Each of the two pawls that hold the load in a 3-tonne hand chain hoist swings on a pin standing out from one side of a 5 mm steel plate, in a 10 mm hole. Taking the plate's outer face as zero, a return spring with a 13 mm inside diameter surrounds the pin from 1 to 10 mm, the pawl (7.5 mm bore, 5 mm thick) must run freely between 13.5 and 18.5 mm and slip on from the outer end, and a cover stands at 24.5 mm; behind the plate 4 mm is free, but nobody can reach there once the hoist is closed. The pawl pushes sideways with up to 700 N, 16 mm from the plate, in damp and dusty air, and 6,000 pins are wanted a year.

The pin is a cantilever that can't be retightened from behind, so it is riveted into the plate. A 9.95 mm seat fills the hole, a 12 mm body shoulders on the outer face, and the inner end is set into a head 13 mm across and 1.5 mm high.

The worst bending is at the plate: 700 N x 16 mm = 11.2 N m, which gives about 115 MPa in the 9.95 mm seat. Bolt steel 23MnB4 carries that and is still soft enough to head and rivet. At 6,000 a year, cold heading forms the steps without cutting them from bar.

The 12 mm body runs 13.4 mm out from the plate. It centres the spring with 0.5 mm of room all round, and its end spaces the pawl. The pawl turns on a 7.3 mm journal. A 6 mm groove beyond it takes a snap-on retaining clip and leaves 0.3 mm of end float, so the pawl can't bind. The groove is only 0.65 mm deep, so it can be rolled.

The part in OpenSCAD (millimetres):

```openscad
// Pawl pin. Riveted over at the plate's inner face.
// z = 0 is midway between the hoist's two side plates, GAP apart; the outer face of the pin's plate is at z = FACE = 25, and the pin points to +z.

$fn = 96;

GAP = 40;
PLATE_T = 5;
FACE = GAP / 2 + PLATE_T;
PLAY = 0.2;
FRICTION_RING = [31, 64, 2.5];  // bore, outside, thickness
BRAKE_AT = 36;
RATCHET_AT = BRAKE_AT + FRICTION_RING[2];
PAWL_PIN_D = 7.5;
PAWL_PIN_SEAT = 10;
PAWL_PIN_BODY = 12;

// Half section of a shaft with chamfered ends; each step is [diameter, z of its end].
function stepped(start, steps, ends = 0.5) =
    let (
        n = len(steps),
        first = steps[0][0] / 2,
        last = steps[n - 1][0] / 2,
        z = steps[n - 1][1]
    )
    [
        [0, start], [first - ends, start], [first, start + ends],
        for (i = [0 : n - 2]) each [
            [steps[i][0] / 2, steps[i][1]],
            [steps[i + 1][0] / 2, steps[i][1]]
        ],
        [last, z - ends], [last - ends, z], [0, z]
    ];

CLIP_AT = RATCHET_AT + PLATE_T + PLAY;
PAWL_PIN_STEPS = [
    [PAWL_PIN_SEAT - 0.05, FACE],
    [PAWL_PIN_BODY, RATCHET_AT - 0.1],
    [PAWL_PIN_D - PLAY, CLIP_AT],
    [6, CLIP_AT + 0.75],  // groove for DIN 6799 6
    [PAWL_PIN_D - PLAY, CLIP_AT + 3]
];
RIVET_HEAD = [13, 1.5];  // diameter, thickness

rotate_extrude()
    polygon(stepped(GAP / 2 - RIVET_HEAD[1],
                    [[RIVET_HEAD[0], GAP / 2], each PAWL_PIN_STEPS]));
```
